The thin plastic hood of a warehouse truck ends 1 mm above the rim of a 6 mm steel skirt, and something must stop its lower edge from being pushed inward at the front. The skirt's inner face is the datum: the hood's inner face lies 1.1 mm outside it, and the space behind is free. Reckon with a 200 N push from a knee at each of two places, and make 400 a year.

A small tongue behind the joint is enough: a flat piece of 6 mm S235, laser-cut 40 mm wide and 56 mm high. Half of its height lies against the skirt's inner face, where it is welded, and the other 28 mm stands up behind the hood.

Because it sits flat on the skirt, the hood clears it by 1.1 mm and goes on without rubbing, yet meets steel after that much give. A 200 N push at the very top bends it with 200 × 28 = 5,600 N mm. On 40 × 6² / 6 = 240 mm³ that is 23 MPa, so no rib or fold is needed. The corners are rounded to 6 mm, for hands that reach in while the hood is off.

The model, in build123d:

```python
"""Hood guide. Its face at x = 6 lies on the skirt's inner face, +x points outward, and z = 0 is the skirt's rim."""

import math
from build123d import *

SKIRT_T = 6


def profile(plane, *corners):
    """A polygon on a plane; a corner (u, v, r) is rounded."""
    edges, ends = [], []
    for a, b, c in zip(corners[-1:] + corners[:-1], corners, corners[1:] + corners[:1]):
        here = Vector(*b[:2])
        back, on = (Vector(*a[:2]) - here).normalized(), (Vector(*c[:2]) - here).normalized()
        r, half = b[2] if len(b) > 2 else 0, math.radians(back.get_angle(on)) / 2
        ends.append((here + back * (r / math.tan(half)), here + (back + on).normalized() * (r / math.sin(half) - r), here + on * (r / math.tan(half)), r))
    for (start, middle, end, r), following in zip(ends, ends[1:] + ends[:1]):
        edges += [Edge.make_three_point_arc(start, middle, end)] if r else []
        edges += [Edge.make_line(end, following[0])] if (following[0] - end).length > 1e-6 else []
    face = Face(Wire(edges))
    return plane * (face if face.normal_at().Z > 0 else -face)


def oblong(plane, centre, size, r=0):
    """A rectangle about a centre, with rounded corners."""
    return profile(plane, *[(centre[0] + a * size[0] / 2, centre[1] + b * size[1] / 2, r) for a, b in ((-1, -1), (1, -1), (1, 1), (-1, 1))])


with BuildPart() as guide:
    extrude(oblong(Plane.YZ, (0, 0), (40, 56), 6), SKIRT_T)

result = guide.part
```
